- Pushes a locking button out through the wall of a shower chair's leg, and lets a thumb press it back.
- Works inside a straight tube of 22 mm bore. Datum: centre of the button's hole in the tube wall, 41 mm above the tube's lower end.
- A plug fills the lowest 14 mm of the tube; above the datum at least 150 mm is free.
- The button has a 4 mm tail to be riveted on. Its shoulder sits 8.5 mm from the tube's axis.
- Stroke: 5 mm inward, with no more than 20 N.
- It carries none of the sitter's weight, and must stay in place without a fastener.
- Hot, soapy water. 240,000 a year.

A coil spring would need a seat inside the tube. A V of strip makes its own: one arm carries the button, and the other bears on the far wall.

It is stamped and folded from 301 stainless spring strip, 14 x 0.8 mm. In a 22 mm bore the edges of a 14 mm strip touch the wall 8.5 mm from the axis, which sets the button's shoulder exactly and stops it from coming out further.

The bend is 55 mm above the button, so 5 mm of stroke turns the arm only about 5 degrees. Its inside radius of 4.8 mm is six times the thickness, to keep the strip from cracking as it is folded. The arms stand 6 degrees apart as fitted, and the far one is long enough for its tip to meet the bore. A strip folded to this fitted shape would only touch the bore, and would not hold the button out, so it is folded with its arms 14.5 degrees apart, and the program draws it so. Closing them by 8.5 degrees takes about 8 mm at the button, and the V gives about 0.7 N/mm, so the button is held out with 0.7 x 8 = 5.6 N and needs 0.7 x (8 + 5) = 9.1 N at full stroke, within the 20 N. The bend, 60 mm from the button, then sees 9.1 x 60 / (14 x 0.8² / 6) = 366 MPa, about half the yield strength of half-hard 301. A 4.1 mm hole takes the button's tail, with 7 mm of strip below its centre.

CAD program (OpenSCAD, mm):

```openscad
// Button spring. A V of strip with the button's hole at z = 0; the frame tube's axis is its z axis. Drawn free, as it is folded; the tube closes it.

$fn = 96;

FRAME_D = 25;
TUBE_WALL = 1.5;
TAIL_HOLE = 4.1;
SPRING_T = 0.8;
SPRING_W = 14;
SPRING_R = 4.8;
SPRING_ARM = 55;
SPRING_TIP = 7;
SPRING_OPEN = 6;    // angle between the arms as fitted
SPRING_FREE = 8.5;  // how much wider they are folded
FRAME_BORE = FRAME_D - 2 * TUBE_WALL;
SPRING_X = sqrt(pow(FRAME_BORE / 2, 2) - pow(SPRING_W / 2, 2));  // where the strip's edges meet the bore

inner = SPRING_R;
outer = SPRING_R + SPRING_T;

// Centre of the bend, and the length of the far arm whose tip meets the bore.
centre = [SPRING_X - outer, 0, SPRING_ARM];
far = (SPRING_X + centre.x - outer * cos(SPRING_OPEN)) / sin(SPRING_OPEN);

bend = 180 - SPRING_OPEN - SPRING_FREE;  // angle the strip turns through

// Point on the far arm as folded, at a radius from the bend's centre and a length along the arm.
function far_arm(radius, length) =
    let (a = SPRING_OPEN + SPRING_FREE)
    [
        centre.x - radius * cos(a) - length * sin(a),
        centre.z + radius * sin(a) - length * cos(a)
    ];

// Points around the bend, from one angle to another.
function bend_arc(radius, from, to) =
    let (steps = ceil($fn * abs(to - from) / 360))
    [
        for (i = [0 : steps])
            let (a = from + (to - from) * i / steps)
            [centre.x + radius * cos(a), centre.z + radius * sin(a)]
    ];

module spring_profile() {
    polygon(concat(
        [[centre.x + outer, -SPRING_TIP]],
        bend_arc(outer, 0, bend),
        [far_arm(outer, far), far_arm(inner, far)],
        bend_arc(inner, bend, 0),
        [[centre.x + inner, -SPRING_TIP]]
    ));
}

module spring() {
    difference() {
        rotate([90, 0, 0])
            linear_extrude(height = SPRING_W, center = true)
                spring_profile();

        // button's hole, through the near arm only
        rotate([0, 90, 0])
            cylinder(d = TAIL_HOLE, h = FRAME_D);
    }
}

spring();
```
